The nozzle body joins a water cannon's barrel to the tip that forms its jet. Measure from the barrel's end shoulder along the jet. The barrel has a G2 1/2 male thread 18 mm long, then a plain 71.8 mm nose to 33 mm; straightener vanes 64.7 mm wide stand 1.8 mm out of it and must not wash forward. The tip screws in from the front by M60 x 1.5, seats at 133 mm, and reaches back 24 mm with a 52 mm inlet; it ends at 233 mm and is tightened with a 36 mm socket spanner. A guard ring with an M104 x 2 internal thread, 16 mm long, seats at 220 mm. Up to 75 mm, a motor cover passes 53 mm from the jet's axis. One screw that locks the body must end up on top. Pressure is 1.6 MPa, the water untreated. 400 a year.

All of it is round, so I turn it from thick 6061 tube and hard anodise it, threads included, against untreated water. A coat of 0.04 mm grows outward by half of that, which takes 4 × 0.02 = 0.08 mm of a thread's pitch diameter. So the male thread of each pair, here the M104, is cut that much smaller for each thread of the pair that is coated.

The collar over the barrel thread is 98 mm across and passes the motor cover by 4 mm. The socket is 35.4 mm deep, so a 3 mm ring ahead of the nose is squeezed to 2.4 mm. Pressure on the 72 mm bore pulls on the thread with 1.6 × π/4 × 72² = 6.5 kN.

Beyond the socket the bore steps down to 62 mm, which traps the vanes with 0.6 mm play. It then tapers to the tip's 52 mm. The waist is 80 mm outside, for 9 mm of wall round the 62 mm bore.

In front, a bell opens from 72 to 97 mm and leaves room for the spanner. It ends in the guard's thread.

A screwed joint stops at any angle. Four M8 holes round the collar, 27 mm from the shoulder, let the one nearest the top be chosen.

The part in build123d (millimetres):

```python
"""Nozzle body. Its z runs along the jet from the gun's tilt axis, so the barrel's end shoulder lies at z = 235."""

import math
from build123d import *

bore_d = 65
pipe_thread = 75
pipe_core = 72.9
hose_thread = 75.184
hose_core = 72.3
thread_length = 18
relief_w = 4.15
relief_d = 75.8
nozzle_relief = 3.15
nose_bore = 72
socket_depth = 35.4
lock_d = 8
lock_at = 27
barrel_d = 80
barrel_end = 235
nozzle_bore = 62
nozzle_collar_d, nozzle_collar_end, nozzle_waist_from, nozzle_waist_end = 98, 272, 291, 368  # the collar passes the tilt motor's cover by 4
nozzle_flare_d = 108
nozzle_flare_end = 438
nozzle_seam = 455
guard_thread = 104
guard_grip = 16
bell_from_d, bell_d = 72, 97
tip_thread = 60
tip_core = 58.4
tip_grip = 14
tip_length = 24
tip_inlet = 52
collar_holes = 4  # the nozzle screw goes into the one that ends uppermost, and flush set screws blank the others
DOWN = (Align.CENTER, Align.CENTER, Align.MAX)


def chamfered(points):
    """A contour of (diameter, z), in which a third number breaks that corner."""
    out = []
    for k, (d, z, *size) in enumerate(points):
        for other in (points[k - 1], points[(k + 1) % len(points)]) if size else ():
            share = size[0] / math.hypot((other[0] - d) / 2, other[1] - z)
            out.append((d + (other[0] - d) * share, z + (other[1] - z) * share))
        out += [] if size else [(d, z)]
    return out


def turn(points, plane=Plane.XY, mode=Mode.ADD):
    """Revolves a contour about the plane's normal."""
    with BuildSketch(Plane(plane.origin, plane.x_dir, -plane.y_dir)) as section:
        with BuildLine():
            Polyline([(d / 2, z) for d, z in chamfered(points)], close=True)
        make_face()
    revolve(section.sketch, Axis(plane.origin, plane.z_dir), mode=mode)


def groove(d0, d1, z, width, plane=Plane.XY):
    turn([(d0, z), (d1, z), (d1, z + width), (d0, z + width)], plane, Mode.SUBTRACT)


def hole(d, depth):
    Cylinder(d / 2, depth, align=DOWN, mode=Mode.SUBTRACT)


def facing(origin, normal, along=None):
    return Plane(origin=origin, x_dir=along, z_dir=normal)


def polar(r, angle):
    return r * math.cos(math.radians(angle)), r * math.sin(math.radians(angle))


def circle(d, count, first=0):
    return [polar(d / 2, first + 360 * k / count) for k in range(count)]


def socket_pilot(core):
    start = thread_length + relief_w
    return [(core, start), (nose_bore, start + (core - nose_bore) / 2), (nose_bore, socket_depth)]


def socket(plane, thread=pipe_thread, core=pipe_core):
    """Cuts a screwed socket, from its mouth along the plane's normal: thread, relief, and the bore that guides the nose."""
    turn([(0, 0), (thread + 1.5, 0), (thread, 0.75), (thread, thread_length), (core, thread_length), *socket_pilot(core), (0, socket_depth)], plane, Mode.SUBTRACT)
    groove(bore_d, relief_d, thread_length, relief_w, plane)


nozzle_end, tip_floor = nozzle_seam + guard_grip, nozzle_waist_end - tip_length - 2.4
nozzle_plane = Plane.XY.offset(barrel_end)
nozzle_collar = [(barrel_d, barrel_end), (nozzle_collar_d, barrel_end, 2), (nozzle_collar_d, nozzle_collar_end)]
nozzle_outside = [(bell_d, nozzle_end), (guard_thread, nozzle_end, 1.5), (guard_thread, nozzle_seam), (nozzle_flare_d, nozzle_seam, 0.3), (nozzle_flare_d, nozzle_flare_end),
                  (barrel_d, nozzle_waist_end), (barrel_d, nozzle_waist_from), (nozzle_collar_d, nozzle_collar_end)]
nozzle_bell = [(bell_d, nozzle_end), (bell_d, nozzle_flare_end), (bell_from_d, nozzle_waist_end), (tip_thread + 1, nozzle_waist_end), (tip_thread, nozzle_waist_end - 0.5),
               (tip_thread, nozzle_waist_end - tip_grip), (tip_core, nozzle_waist_end - tip_grip), (tip_core, tip_floor), (tip_inlet, tip_floor)]
nozzle_throat = [(nozzle_bore, barrel_end + socket_depth), (nozzle_bore, tip_floor - 20), (tip_inlet, tip_floor - 4), (tip_inlet, tip_floor)]
collar_planes = [facing((x, y, barrel_end + lock_at), (x, y, 0)) for x, y in circle(nozzle_collar_d, collar_holes, 180)]

with BuildPart() as part:
    turn([(nozzle_bore, barrel_end), *nozzle_collar[1:], *nozzle_outside[-2::-1], *nozzle_bell[1:], *nozzle_throat[-2::-1]])
    socket(nozzle_plane, hose_thread, hose_core)
    groove(guard_thread - 3, guard_thread + 1, nozzle_seam, nozzle_relief)
    groove(tip_inlet, tip_thread + 0.6, nozzle_waist_end - tip_grip - nozzle_relief, nozzle_relief)
    with Locations(*collar_planes):
        hole(lock_d, 20)

result = part.part
```
